We need a beam that carries a robot's deck above its steel chassis plate. Two go in each robot, turned half round to each other, so 80 a year.

Datum: the middle of the beam's outer side at the plate's top; x along the robot, y outward, z up, in mm.

- The deck's underside lies at z = 93. M4 screws come down through it at x ±110 and ±300, y = −18.
- Steering flanges outside begin at y = 6; motor drivers inside begin at y = −51.
- Leads up to 7 thick cross at |x| 25 to 115 and near |x| = 220, between z = 20 and 68.
- The arm on the deck presses down with up to 500 N at |x| = 73 or 197, or lifts with 400 N.

The plate is mild steel and the beam stays on it for good. The deck screws can only be turned from above. Dry indoor use.

Since the beam never comes off the steel plate, mild steel S235 that can be stitch-welded to it is the simplest answer. A 3 mm blank is laser-cut and bent to a channel 93 mm high, with 36 mm flanges that point inward. That stays 15 mm clear of the drivers, and the flat back keeps 6 mm from the steering flanges.

The top flange has four 5.4 mm holes for M4 clinch nuts, because nobody can hold a nut under the deck.

Four windows of 104 × 58 mm, centred at x ±72 and ±220, let the leads cross. Their corners have a 12 mm radius. A rubber edge strip for 3 mm sheet lines each window, so that the cut steel can't chafe the leads; it takes 2 mm off each side and leaves 100 × 54 mm free. The 17.5 mm strip above a window carries the arm's load: taken as free at its ends, 500 N × 104 mm / 4 / 153 mm³ = 85 MPa, well below yield. The beam is 630 mm long and symmetrical about its middle, so one piece serves both sides.

CAD program (FreeCAD, mm):

```python
"""Chassis beam. A channel that opens toward -y; y = 0 is its back."""

import FreeCAD as App
import Part
from FreeCAD import Vector

DECK_Z = 338
DECK_T = 3
LIP_Z = DECK_Z - DECK_T
CHASSIS_Z = 237
CHASSIS_T = 5
CHASSIS_TOP = CHASSIS_Z + CHASSIS_T
BEAM_L, BEAM_FLANGE, BEAM_T, BEAM_BACK = 630, 36, 3, 133
BEAM_WINDOWS_X, BEAM_WINDOW, WINDOW_R = (-220, -72, 72, 220), (104, 58), 12
RAIL_Y = 115
RAIL_SCREWS_X = (-300, -110, 110, 300)
CLINCH = {3: (4.2, 6.3, 1.5), 4: (5.4, 7.9, 2)}  # hole, across, height

BEAM_H, BEAM_NUTS = LIP_Z - CHASSIS_TOP, [(x, RAIL_Y - BEAM_BACK) for x in RAIL_SCREWS_X]


def beam_block(y0, y1, z0, z1, r):
    """A block as long as the beam, with its two long edges at y1 rounded."""
    block = Part.makeBox(BEAM_L, y1 - y0, z1 - z0, Vector(-BEAM_L / 2, y0, z0))
    edges = [e for e in block.Edges if e.BoundBox.XLength > BEAM_L / 2 and abs(e.CenterOfMass.y - y1) < 0.01]
    return block.makeFillet(r, edges)


def beam_windows():
    length, height = BEAM_WINDOW
    windows = []
    for x in BEAM_WINDOWS_X:
        window = Part.makeBox(length, BEAM_T, height, Vector(x - length / 2, -BEAM_T, (BEAM_H - height) / 2))
        corners = [e for e in window.Edges if e.BoundBox.YLength > BEAM_T / 2]
        windows.append(window.makeFillet(WINDOW_R, corners))
    return windows


t, w = BEAM_T, BEAM_FLANGE
beam = beam_block(-w, 0, 0, BEAM_H, 2 * t).cut(beam_block(-w, -t, t, BEAM_H - t, t))
for window in beam_windows():
    beam = beam.cut(window)
for x, y in BEAM_NUTS:
    beam = beam.cut(Part.makeCylinder(CLINCH[4][0] / 2, t, Vector(x, y, BEAM_H - t)))

result = beam
Part.show(result)
```
